A motor's electronics sit on a flat aluminium deck just inboard of it and need a lid against rain (IP43). Datum: x outboard from the rotor's axis, heights from the deck.
- Deck: 50 wide, inboard end at x −180. M3 threads at x −176 and −58, 20 to each side.
- Board: 104 × 44, centred at x −117, underside at 0.8. Two capacitors on it reach 23.4 high.
- A soft 1 mm sheet on the deck seals the lid when squeezed to 0.8; it is cut away round the screws.
- Three motor leads leave outboard through a rubber comb 4 thick at x −56.5 to −52.5. It tapers from 27.8 to 27 wide, starts at 0.3 and stands 7.5 high, and needs 0.5 of squeeze.
- The motor's bell turns at radius 51; propeller blades pass more than 50 above the deck.
- It comes off for service. 720 a year.

At 720 a year a simple two-plate mould is worth its price, and glass-filled nylon stands the heat beside the electronics. Everything therefore draws one way, with 2° of draft and 2 mm walls.

The lid has two heights. A body 110 × 50 clears the capacitors by 1.6. A lower nose, 34 wide, covers the motor leads and stops at x −54, 3 mm short of the turning bell.

A 2.5 mm foot runs all round, broken only at the comb, and presses on the soft sheet. Four 6 mm bosses stand 0.8 below it and land on the deck, so tightening the screws can't crush the seal further. Small flats seat the screw heads.

The notch for the comb is 7 high, half a millimetre less than the comb, and tapers with it. It is open below, so the lid lifts off while the leads stay connected.

Inside corners between foot, body and nose are rounded. Five low ribs run along the roof.

CAD program (FreeCAD, mm):

```python
"""Controller cover. x runs from the rotor's axis; z = 0 is the foot's underside, 0.8 above the deck.

POD_TOP (the deck), COVER_TOP and COVER_NOSE_TOP are counted from a level 26 below the deck.
"""

import math
import FreeCAD as App
import Part
from FreeCAD import Vector

CLEAR = {3: 3.4, 4: 4.5, 5: 5.5, 6: 6.6}  # clearance holes
POD_W = 50
POD_TAIL = -180
POD_TOP = 26
PAD_SEAT = 0.8
COVER_BOSS = 6
COMB_X = -56.5
COMB_T = 4
COMB_W = 27
COMB_H = 7
COVER_BODY, COVER_TAIL, COVER_TOP, COVER_WALL, COVER_FOOT, COVER_CORNER, COVER_DRAFT = (-172, -62), -53, 53, 2, 2.5, 7, 2
COVER_NOSE, COVER_NOSE_W, COVER_NOSE_TOP, COVER_NOSE_CORNER = (-80, -54), 34, 43, 5.5  # over the phase leads
COVER_SCREWS = [(x, y) for x in (-176, -58) for y in (-20, 20)]
COVER_BLEND = COVER_WALL / 2  # in the corners between foot, body and nose
COVER_RIBS, COVER_RIB_L, COVER_RIB_W, COVER_RIB_H = [-16, -8, 0, 8, 16], 88, 1.6, 2
ESC_Z = POD_TOP + PAD_SEAT
SLOPE = math.tan(math.radians(COVER_DRAFT))


def rounded_rectangle(ends, width, corner, inset=0, z=0):
    """A wire between two x ends, centred on y = 0; the inset moves every side inwards."""
    x0, x1 = ends[0] + inset, ends[1] - inset
    y, r = width / 2 - inset, corner - inset
    k = r * (1 - math.sqrt(0.5))

    def line(a, b):
        return Part.LineSegment(Vector(*a, z), Vector(*b, z)).toShape()

    def arc(a, b, c):
        return Part.Arc(Vector(*a, z), Vector(*b, z), Vector(*c, z)).toShape()

    return Part.Wire([
        line((x0 + r, -y), (x1 - r, -y)),
        arc((x1 - r, -y), (x1 - k, -y + k), (x1, -y + r)),
        line((x1, -y + r), (x1, y - r)),
        arc((x1, y - r), (x1 - k, y - k), (x1 - r, y)),
        line((x1 - r, y), (x0 + r, y)),
        arc((x0 + r, y), (x0 + k, y - k), (x0, y - r)),
        line((x0, y - r), (x0, -y + r)),
        arc((x0, -y + r), (x0 + k, -y + k), (x0 + r, -y)),
    ])


def drafted_block(ends, width, corner, height, inset=0):
    bottom = rounded_rectangle(ends, width, corner, inset)
    top = rounded_rectangle(ends, width, corner, inset + height * SLOPE, height)
    return Part.makeLoft([bottom, top], True, True)


def slot(x, y, length, width, z):
    r = width / 2
    a = length / 2 - r
    return Part.Wire([
        Part.LineSegment(Vector(x - a, y - r, z), Vector(x + a, y - r, z)).toShape(),
        Part.Arc(Vector(x + a, y - r, z), Vector(x + a + r, y, z), Vector(x + a, y + r, z)).toShape(),
        Part.LineSegment(Vector(x + a, y + r, z), Vector(x - a, y + r, z)).toShape(),
        Part.Arc(Vector(x - a, y + r, z), Vector(x - a - r, y, z), Vector(x - a, y - r, z)).toShape(),
    ])


def holes(shape, places, d, z, depth):
    """Flat-bottomed holes that run down from z."""
    for x, y in places:
        shape = shape.cut(Part.makeCylinder(d / 2, depth, Vector(x, y, z - depth)))
    return shape


def cover_gap():
    x = COMB_X - 1
    notch = Part.makePolygon([
        Vector(x, -COMB_W / 2 - 0.4, 0),
        Vector(x, COMB_W / 2 + 0.4, 0),
        Vector(x, COMB_W / 2, COMB_H),
        Vector(x, -COMB_W / 2, COMB_H),
        Vector(x, -COMB_W / 2 - 0.4, 0),
    ])
    return Part.Face(notch).extrude(Vector(COMB_T + 1, 0, 0))


def cover_body(inset):
    humps = []
    for ends, width, top, corner in ((COVER_BODY, POD_W, COVER_TOP, COVER_CORNER), (COVER_NOSE, COVER_NOSE_W, COVER_NOSE_TOP, COVER_NOSE_CORNER)):
        height = top - ESC_Z - inset
        hump = drafted_block(ends, width, corner, height, inset)
        rim = [e for e in hump.Edges if e.CenterOfMass.z > height - 0.01]
        humps.append(hump.makeFillet(corner - 2 - inset, rim))
    body = humps[0].fuse(humps[1]).removeSplitter()
    # where the nose runs into the body's front
    seam = [
        e for e in body.Edges
        if COVER_FOOT < e.CenterOfMass.z < COVER_NOSE_TOP - ESC_Z + 1
        and abs(e.CenterOfMass.y) < COVER_NOSE_W / 2
        and e.CenterOfMass.x < COVER_BODY[1] - inset
    ]
    return body.makeFillet(COVER_BLEND + inset, seam)


def make_controller_cover():
    foot_ends = (POD_TAIL, COVER_TAIL)
    foot = Part.Face(rounded_rectangle(foot_ends, POD_W + 1, 3, -2 * COVER_BLEND)).extrude(Vector(0, 0, COVER_FOOT))
    cover = cover_body(0).fuse(foot).removeSplitter()
    # the body's outline on top of the foot
    root = [
        e for e in cover.Edges
        if abs(e.CenterOfMass.z - COVER_FOOT) < 1e-4
        and POD_TAIL < e.CenterOfMass.x < COVER_TAIL
        and abs(e.CenterOfMass.y) < POD_W / 2
    ]
    cover = cover.makeFillet(COVER_BLEND, root)
    cover = cover.common(drafted_block(foot_ends, POD_W + 1, 3, COVER_TOP - ESC_Z))

    ribs = []
    for y in COVER_RIBS:
        x, z, draft = sum(COVER_BODY) / 2, COVER_TOP - ESC_Z, 2 * COVER_RIB_H * SLOPE
        ribs.append(Part.makeLoft([
            slot(x, y, COVER_RIB_L, COVER_RIB_W, z),
            slot(x, y, COVER_RIB_L - draft, COVER_RIB_W - draft, z + COVER_RIB_H),
        ], True, True))
    cover = cover.multiFuse(ribs).removeSplitter()

    cover = cover.cut(cover_body(COVER_WALL))
    cover = cover.cut(cover_gap())

    r = COVER_BOSS / 2
    bosses = [
        Part.makeCone(r - PAD_SEAT * SLOPE, r, PAD_SEAT, Vector(x, y, -PAD_SEAT))
        for x, y in COVER_SCREWS
    ]
    cover = cover.multiFuse(bosses).removeSplitter()
    cover = holes(cover, COVER_SCREWS, CLEAR[3], COVER_FOOT, COVER_FOOT + PAD_SEAT)
    cover = holes(cover, COVER_SCREWS, COVER_BOSS, COVER_FOOT + COVER_BLEND, COVER_BLEND)  # flat seats for the screws' heads
    return cover.removeSplitter()


result = make_controller_cover()
Part.show(result)
```
